- Hangs a gearmotor beside a screw's bearing block, and sets the tension of the belt between them.
- Datum: screw axis; y toward the motor, z up.
- Block: flat back 54 × 48, four M5 threads at (±22, ±17).
- A lock nut on the screw, 22 mm over its corners, stands through the plate.
- Gearmotor: 51 mm body, axis at (108.9, -25.1). Pilot 32 × 3 mm; four M5 threads on a 40 mm circle, on the y and z directions.
- The motor must move 2 mm each way along the line between the axes, then be clamped.
- A stiffener is welded on, with a tenon 16 × 4 mm centred on that line, 50 mm from the screw.
- Loads: 160 N of belt pull, 19 mm from the plate's middle plane; 2 kg of motor.
- Indoors; 300 a year.

One flat plate carries everything, so it is laser-cut, with no bends. The belt pull bends it by 160 × 19 = 3.0 N m. Halfway to the motor it is 44 mm wide across the line of the axes, less 4 mm for the tenon slot, and at 5 mm thick sees about 18 MPa. Stiffness matters more than strength here, which speaks for steel and the welded stiffener.

The whole plate slides on the block, since the gearhead's pilot fixes the motor in the plate. Four slots, 5.5 mm wide with 4 mm between end centres, point 13° down along the line of the axes. The 28 mm hole leaves 1 mm round the lock nut at either end of the slide.

The outline is 48 mm high at the block, then steps down to run from z = 1 to -51, about 26 mm either side of the motor's axis.

Pilot hole and tenon slot have 0.3 mm of play. Zinc comes after welding, so that it covers the seams.

The part in FreeCAD (millimetres):

```python
"""End plate, drawn flat about the screw's axis: X is the brief's y, Y is its z, and the thickness rises along Z toward the block."""

import math
import FreeCAD as App
import Part
from FreeCAD import Vector

CLEAR = {4: 4.5, 5: 5.5, 8: 9}  # clearance holes for M4, M5 and M8 screws, ISO 273
BLOCK_SCREWS = [(y, z) for y in (-22, 22) for z in (-17, 17)]
BELT_PITCH = 5.08
BELT_TEETH = 65
BELT_DROP = 13  # degrees by which the motor lies below the screw
PULLEY_TEETH = 21
CENTRES = (BELT_TEETH - PULLEY_TEETH) / 2 * BELT_PITCH
MOTOR_Y, MOTOR_Z = CENTRES * math.cos(math.radians(BELT_DROP)), -CENTRES * math.sin(math.radians(BELT_DROP))
PLATE_T, GUSSET_T = 5, 4
PLATE_OUTLINE = [(-32, -21), (-29, -24), (34, -24), (83, -51), (130, -51), (135, -46), (135, -4), (130, 1), (76, 1), (34, 24), (-29, 24), (-32, 21)]
PLATE_SHAFT_HOLE, PLATE_SLIDE = 28, 2  # the plate slides so far each way to tension the belt
CUT_PLAY = 0.3  # of a pilot or tenon in a cut hole
RIB_AT = 50
RIB_TENON_L = 16
GEAR_PILOT_D = 32
GEAR_BOLTS = [(20, 0), (0, 20), (-20, 0), (0, -20)]  # PCD 40


def along_belt(distance):
    """The (y, z) of a point on the belt's middle line."""
    return distance * MOTOR_Y / CENTRES, distance * MOTOR_Z / CENTRES


def slot(half_travel, radius):
    """A slot cutter along X, centred on the origin."""
    edges = [
        Part.LineSegment(Vector(-half_travel, -radius, 0), Vector(half_travel, -radius, 0)).toShape(),
        Part.Arc(Vector(half_travel, -radius, 0), Vector(half_travel + radius, 0, 0), Vector(half_travel, radius, 0)).toShape(),
        Part.LineSegment(Vector(half_travel, radius, 0), Vector(-half_travel, radius, 0)).toShape(),
        Part.Arc(Vector(-half_travel, radius, 0), Vector(-half_travel - radius, 0, 0), Vector(-half_travel, -radius, 0)).toShape(),
    ]
    return Part.Face(Part.Wire(edges)).extrude(Vector(0, 0, PLATE_T))


def place_on_belt(shape, y, z):
    """The shape turned parallel to the belt and moved to (y, z)."""
    return shape.rotated(Vector(0, 0, 0), Vector(0, 0, 1), -BELT_DROP).translated(Vector(y, z, 0))


outline = Part.makePolygon([Vector(y, z, 0) for y, z in PLATE_OUTLINE + PLATE_OUTLINE[:1]])
plate = Part.Face(outline).extrude(Vector(0, 0, PLATE_T))

holes = [Part.makeCylinder(PLATE_SHAFT_HOLE / 2, PLATE_T)]
for y, z in BLOCK_SCREWS:
    holes.append(place_on_belt(slot(PLATE_SLIDE, CLEAR[5] / 2), y, z))

tenon_l, tenon_w = RIB_TENON_L + CUT_PLAY, GUSSET_T + CUT_PLAY
tenon_hole = Part.makeBox(tenon_l, tenon_w, PLATE_T, Vector(-tenon_l / 2, -tenon_w / 2, 0))
holes.append(place_on_belt(tenon_hole, *along_belt(RIB_AT)))

holes.append(Part.makeCylinder((GEAR_PILOT_D + CUT_PLAY) / 2, PLATE_T, Vector(MOTOR_Y, MOTOR_Z, 0)))
for y, z in GEAR_BOLTS:
    holes.append(Part.makeCylinder(CLEAR[5] / 2, PLATE_T, Vector(MOTOR_Y + y, MOTOR_Z + z, 0)))

result = plate.cut(holes)
Part.show(result)
```
